At the very front of a drone's sensor pod sits an inertial unit under a square housing. Design the part that holds both on the end of a bridge. 300 a year.

Origin on the pod's axis, y up. Behind, the bridge is 70 mm wide and lies between y = 34 and 45, with M3 threads at (±30, 39.5) and 2 mm pins at (±20, 39.5) that stand out 3 mm. Also behind, a lidar 64 mm across ends 2.5 mm away. In front, the inertial unit weighs 75 g and has M3 threads at (±14, 0) and 2.02 mm locating holes at (0, ±16). Its housing is 70 mm square, with M3 threads in its back at (±30.8, ±30.8).

The unit's lead, with a 6.5 mm plug, must pass beside the lidar. Once removed and put back, the unit may sit up to 0.07 degrees off true either way. One pin of each pair is relieved, with a head of 1.97 mm.

The inertial unit must sit square to the bridge, and both meet on parallel planes. A flat plate of 4 mm aluminium 6061 does that, cut by laser, with the pin holes reamed in a jig.

It reaches from the housing's lower edge at y = -35 up to the bridge's top at 45, and is 78 mm wide. The bridge's screws therefore lie above the housing, where a key reaches them from the front with the housing in place.

The unit's own pins are pressed into 1.98 mm holes, 32 mm apart. With a 1.97 mm head on the relieved pin there would be 0.035 mm of side play in all, and the unit could turn by 0.063 degrees either way on the plate. The bridge's pins slip into 2.02 mm holes, 40 mm apart, where the same play would add 0.050 degrees. The lidar covers the unit's screws, so the plate must come off the bridge to free the unit, and both count: 0.113 degrees, which misses the 0.07 allowed by 0.043. The designer of the pins is therefore asked for 2.00 mm heads on the relieved pins of both pairs, ground to m6 so that none is smaller. The side play is then 0.02 mm at each pair, and the unit can turn by 0.036 + 0.029 = 0.065 degrees, within the 0.07. The plate's holes suit these pins as well.

The screws for unit and housing come from behind. Low button heads, 1.65 mm high, fit in the 2.5 mm before the lidar. A 7 mm hole at (24, 26.5) passes the plug just outside the lidar's edge.

CAD program (CadQuery, mm):

```python
"""Nose plate."""

import cadquery as cq

M3_CLEAR = 3.4
PRESS = 0.02  # interference of pins in tight holes, and their play in slip holes
CASE = 90
CAGE_T, BRIDGE, BRIDGE_SCREW_X, NOSE_PLATE_W = 4, (70, 66, 11), 30, 78
NOSE = 70
NOSE_SCREW = 30.8
NOSE_LEAD = (24, 26.5)
NOSE_WAY = 7
UNIT_SCREW = 14  # half pitch of the inertial unit's screws
POD_DOWEL_D = 2
BRIDGE_DOWEL_X = 20
SURVEY_DOWEL_Y = 16


def square(x, y=None):
    return [(i * x, j * (y or x)) for i, j in ((1, 1), (-1, 1), (-1, -1), (1, -1))]


BRIDGE_SCREWS = [(side * BRIDGE_SCREW_X, (CASE - BRIDGE[2]) / 2) for side in (-1, 1)]
UNIT_SCREWS = [(-UNIT_SCREW, 0), (UNIT_SCREW, 0)]
DOWEL_TIGHT, DOWEL_SLIP = POD_DOWEL_D - PRESS, POD_DOWEL_D + PRESS
BRIDGE_DOWELS = [(side * BRIDGE_DOWEL_X, BRIDGE_SCREWS[0][1]) for side in (-1, 1)]
SURVEY_DOWELS = [(0, side * SURVEY_DOWEL_Y) for side in (-1, 1)]

result = (
    cq.Workplane("XY")
    .center(0, (CASE - NOSE) / 4)
    .rect(NOSE_PLATE_W, (CASE + NOSE) / 2)
    .extrude(CAGE_T)
    .edges("|Z")
    .fillet(4)
    .faces(">Z")
    .workplane(origin=(0, 0, 0))
    .pushPoints(BRIDGE_SCREWS + square(NOSE_SCREW) + UNIT_SCREWS)
    .hole(M3_CLEAR)
    .pushPoints([NOSE_LEAD])
    .hole(NOSE_WAY)
    .pushPoints(SURVEY_DOWELS)
    .hole(DOWEL_TIGHT)
    .pushPoints(BRIDGE_DOWELS)
    .hole(DOWEL_SLIP)
)
```
